In a toy quadcopter, a battery pack plugs onto two flat brass contacts at the closed end of its bay. This part carries both contacts and keeps the pack's push and pull off their solder joints.

- Contacts: C-shaped, 0.5 mm thick, upright, with centres 2.0 mm apart. Each has a blade, a leg up the wall 1.4 mm wide, an arm back over the pack 1.2 mm high, and a pin into the board, 2.8 mm inside the wall.
- Wall: ABS, 1.3 mm thick at its foot, with a slot 3.7 mm wide, open at the top. Datum: the slot's floor. The blades' axis is 1.15 mm above it, the arms' underside 9.85 mm, the board's 12.65 mm.
- The pack's socket comes to 0.8 mm from the wall's inner face. The pack's front leaves a gap at least 5.2 mm wide round the part, and its top is 8.8 mm above the datum.
- Outside the wall, from 9.15 to 10.85 mm above the datum, a fork of the frame leaves 5.0 mm between its prongs, centred on the slot.
- The part goes in from above with the board, after soldering.
- Load: up to 7 N along the blades, either way.
- Make 100,000 a year.

The 7 N must go into the wall, so the holder embraces it. In plan it is an I: a 3.6 mm neck in the 3.7 mm slot, and a 0.7 mm flange on each face of the wall, with about 0.05 mm play at the foot. Each flange overlaps the wall by about 0.5 mm on both sides of the slot. Even if only 2 mm of its height touched, 7/(2 x 0.5 x 2) = 3.5 MPa is little for ABS. The inner flange ends 0.05 mm short of the pack's socket.

A 1.5 mm web separates the contacts. Each is pressed sideways into a channel of its own outline, 0.04 mm tight, which holds its leg and arm; the blade stands free for the socket. A head reaches back over the pack and stands against the board's underside round the pins.

I mould it in PA6, because the contacts are soldered while they sit in it and ABS would soften sooner. The mould parts in the middle of the web and each half forms one channel, so no slides are needed. Short ramps at the foot of the grooves find the wall.

CAD program (CadQuery, mm):

```python
"""Contact holder. An I-section whose flanges embrace the end wall; a contact is pressed into a channel on each side of its web.

Drawn in the toy's frame, z up: the slot's floor is at z = -17.85, and the wall's inner face at y = 16.8."""

from math import radians, tan
import cadquery as cq

DRAFT = 1.0
WALL = 1.05
BODY_Z = -20.5
BELT_Z = -8.8
BAY_FRONT = 17.9
TUNNEL_END = 16.8
LEAD_IN = 30.0
PACK_Z = -19.35
POWER_PITCH = 2.0
POWER_H = 3.2
POWER_Z = PACK_Z + WALL + POWER_H / 2
CONTACT_T, CONTACT_W, CONTACT_TIP_Y, CONTACT_PIN_Y, CONTACT_ARM_Z = 0.5, 0.8, 13.6, 14.0, (-8.0, -6.8)
CONTACT_CORNER = 0.15
CONTACT_GRIP = 0.04
HOLDER_W, HOLDER_NECK, HOLDER_T, HOLDER_PLAY = 4.8, 3.6, 0.7, 0.05
HOLDER_Z = POWER_Z - CONTACT_W / 2 - HOLDER_T
END_WALL_Y = (TUNNEL_END, BAY_FRONT + (BELT_Z - BODY_Z) * tan(radians(DRAFT)))
GROOVE_Y = (END_WALL_Y[0] - HOLDER_PLAY, END_WALL_Y[1] + HOLDER_PLAY)
BOARD_T = 0.8
BOARD_Z = -5.2
BOARD_TOP = BOARD_Z + BOARD_T


def slope(angle):
    return tan(radians(angle))


def both(width, middle=0.0):
    return middle - width / 2, middle + width / 2


def contact_outline():
    """Blade, leg, arm and solder pin, as (y, z) in the toy."""
    (low, high), (front, back), (under, over) = both(CONTACT_W, POWER_Z), GROOVE_Y, CONTACT_ARM_Z
    pin, tip = both(CONTACT_W, CONTACT_PIN_Y), BOARD_TOP + 0.8
    return [(CONTACT_TIP_Y, low + 0.2), (CONTACT_TIP_Y + 0.5, low), (back, low), (back, over), (pin[1], over), (pin[1], tip), (pin[0], tip),
            (pin[0], under), (front, under), (front, high), (CONTACT_TIP_Y + 0.5, high), (CONTACT_TIP_Y, high - 0.2)]


front, back = GROOVE_Y[0] - HOLDER_T, GROOVE_Y[1] + HOLDER_T
under, top, head = CONTACT_ARM_Z[0] - HOLDER_T, CONTACT_ARM_Z[1] + HOLDER_T, both(CONTACT_W + 2 * HOLDER_T, CONTACT_PIN_Y)
part = (
    cq.Workplane("YZ")
    .polyline([(front, HOLDER_Z), (back, HOLDER_Z), (back, top), (head[1], top), (head[1], BOARD_Z), (head[0], BOARD_Z), (head[0], under), (front, under)])
    .close()
    .extrude(HOLDER_W / 2, both=True)
)

# The wall's groove, flared at its foot
flare = 0.4 * slope(LEAD_IN)
groove = (
    cq.Workplane("YZ", origin=(HOLDER_NECK / 2, 0, 0))
    .polyline([
        (GROOVE_Y[0] - flare, HOLDER_Z), (GROOVE_Y[1] + flare, HOLDER_Z), (GROOVE_Y[1], HOLDER_Z + 0.4),
        (GROOVE_Y[1], top), (GROOVE_Y[0], top), (GROOVE_Y[0], HOLDER_Z + 0.4),
    ])
    .close()
    .extrude(HOLDER_W)
)

# The contact's channel, tighter than the contact by its grip
outline = cq.Wire.makePolygon([cq.Vector(0, y, z) for y, z in contact_outline()], close=True)
outline = outline.fillet2D(CONTACT_CORNER, outline.Vertices())
channel = (
    cq.Workplane("YZ")
    .newObject(outline.offset2D(-CONTACT_GRIP / 2))
    .toPending()
    .extrude(HOLDER_W)
    .translate(((POWER_PITCH - CONTACT_T) / 2, 0, 0))
)

for tool in (groove, channel):
    part = part.cut(tool).cut(tool.mirror("YZ"))

result = part
```
